Fingers must not reach the point where a conveyor belt runs onto its roller. Beside this belt, which moves at 2 m/s either way, an open slot of 11 separates its edge from a steel guard wall; EN 619 allows 5. The roller axes are 762 apart with a new belt, and the idler's moves out by up to 10 more as the belt stretches. The rollers' bare ends stand in the slot, 1.5 below the belt's top. The wall's face is 741 long at this height, and ends 10 short of each axis. The part closes the slot from the wall's side, along the whole run and past both axes. Parcels slide on and off the belt along the wall and lean against it with up to 250 N. It must survive welding heat and paint if it is joined to the wall. Production is 800 a year.

What is missing is a narrow ledge, so a bar of standard flat steel will do: 8 x 3 S235, sawn to length and welded to the wall. The 8 width takes the slot from 11 down to 3, inside the 5 allowed, without rubbing on the belt's edge.

It is 800 long and so, with a new belt, passes each roller axis by 19 on the wall's side. The ends are mitred by 30 degrees, which gives an arriving parcel a slope to ride past and not a square corner to catch on. Even at the belt's side, where the bar is shortest, it still reaches 14 beyond each axis.

A stretched belt needs this length. With the idler 10 further out, a bar of 780 ends 1 short of its axis on the wall's side and 5.6 short at the belt's side, and fingers can reach the nip. The bar of 800 still reaches 4 beyond the axis at the belt's side. Its ends stand free of the wall, and bear that: 250 N on a corner 25 past the wall's face gives 250 x 25 / (3 x 8² / 6) = 195 MPa, under the 235 of S235.

Its underside lies level with the belt's top, which leaves 1.5 above the turning roller ends. Sawing at an angle is the only shaping it needs. The paint goes on together with the guard's.

The part in CadQuery (millimetres):

```python
"""Nip strip. Along the guard wall's foot, it closes the slot beside the belt and covers the rollers' bare ends; x = 0 is the wall's face, and z = 0 the belt's top."""

import math
import cadquery as cq

NIP_STRIP, NIP_MITRE = (8, 3, 800), 30  # leaves 3 to the belt's edge (EN 619: 5 at most), and reaches past both rollers' axes, even when the idler has moved out by 10

width, height, length = NIP_STRIP
back = width * math.tan(math.radians(NIP_MITRE))
bar = (
    cq.Workplane("XY")
    .polyline([(0, -length / 2), (0, length / 2), (-width, length / 2 - back), (-width, back - length / 2)])
    .close()
    .extrude(height)
)

result = bar
```
